Two small gearmotors aim a ball machine, and each needs its turns counted by a light-beam sensor at the motor's tail. Design the piece that breaks the beam.

- The tail shaft is 3 mm, knurled at its end, and stands 11 out of the motor's end face. A bearing boss, 12 across, takes up the first 3.
- The sensor's fork leaves a slot from 7.8 to 12.2 off that face. Its arms reach in to 10 from the shaft's axis, and the slot closes at 21. The arms are 5 wide. The sensor snaps in along the shaft after the disc is on, so the arm nearer the motor must pass the disc.
- The shaft turns up to 6,000 rpm. It turns 1,000 times for one turn of the sweep axis, and more for the tilt axis; the aim must be read to 0.1°.
- It must go on by hand press, at the right height, without a gauge.
- 4,000 a year.

Reading 0.1° takes 3,600 pulses a turn, so at 1,000 shaft turns I need four a turn: 360 / 4,000 = 0.09°. Three would give 0.12°. So the disc has four windows and four vanes, each 45° wide, and their symmetry keeps it balanced.

It is moulded in ABS, 32 across and 2 thick, which leaves 1.2 to each face of the fork. The ABS is coloured with carbon black: white or natural ABS this thin lets some infrared through, and most such sensors use infrared. The windows begin about 8 from the axis and are open to the rim, so the beam meets only full vane or clear air and no thin outer ring has to fill in the mould. The open rim also lets the sensor's arm past: 10 from the axis a window is 8.3 wide, and the arm is 5.

The bore is 2.96 for a press on the 3 mm shaft, and 7 deep along a small boss that stops 1 short of the motor's bearing. It is blind: the disc is pushed until the shaft's end meets the floor, and that sets the height.

The part in FreeCAD (millimetres):

```python
"""Timing disc. Its windows are open to the rim. It is pressed on until the shaft's end meets the bore's floor.

z = 0 is the disc's face toward the motor, 9 off the motor's end face; z points away from the motor.
Moulded in ABS coloured with carbon black, so that the vanes stop infrared.
"""

import FreeCAD as App
import Part
from FreeCAD import Vector
from math import cos, radians, sin, tan

ARMATURE_D = 3
DISC_D = 32
DISC_THICK = 2
DISC_WINDOWS = 4
WINDOW_R = 8

Z = Vector(0, 0, 1)


def polar(r, angle):
    return Vector(r * cos(radians(angle)), r * sin(radians(angle)), 0)


def post(d, z0, z1, draft):
    """A round boss or cored hole, d across at z0, that narrows toward z1."""
    height = abs(z1 - z0)
    direction = Vector(0, 0, 1 if z1 > z0 else -1)
    return Part.makeCone(d / 2, d / 2 - height * tan(radians(draft)), height, Vector(0, 0, z0), direction)


def bore(d, z0, z1):
    return Part.makeCylinder(d / 2, z1 - z0, Vector(0, 0, z0))


def window(taper):
    """Solids that together cut one window, centred on +x, that widens upward with rounded inner corners."""
    half = 90 / DISC_WINDOWS
    grow = DISC_THICK * tan(radians(taper))
    up = Z * DISC_THICK
    points = [polar(r, s * half) for r, s in ((WINDOW_R, -1), (DISC_D, -1), (DISC_D, 1), (WINDOW_R, 1))]
    solids = [Part.Face(Part.makePolygon(points + points[:1])).extrude(up)]

    # Drafted walls: the two sides and the inner end
    for a, b, normal in (
        (points[0], points[1], -90 - half),
        (points[2], points[3], 90 + half),
        (points[3], points[0], 180),
    ):
        wedge = Part.makePolygon([a, a + up, a + up + polar(grow, normal), a])
        solids.append(Part.Face(wedge).extrude(b - a))

    # Inner corners, sharp at z = 0 and rounded above
    for corner, start in ((points[3], 90 + half), (points[0], 180)):
        cone = Part.makeCone(0, grow, DISC_THICK, corner, Z, 90 - half)
        cone.rotate(corner, Z, start)
        solids.append(cone)
    return solids


disc = post(DISC_D, 0, DISC_THICK, 1)
windows = []
for i in range(DISC_WINDOWS):
    angle = (i + 0.5) * 360 / DISC_WINDOWS
    windows += [s.rotated(Vector(0, 0, 0), Z, angle) for s in window(1)]
disc = disc.cut(windows).removeSplitter()

disc = disc.multiFuse([
    post(8, 0, -5, 1),
    post(10, DISC_THICK, DISC_THICK + 2.5, 3),
]).removeSplitter()
disc = disc.cut(post(6, DISC_THICK + 2.5, DISC_THICK + 1.2, 3))
disc = disc.cut(bore(ARMATURE_D - 0.04, -5, DISC_THICK))

result = disc.removeSplitter()
Part.show(result)
```
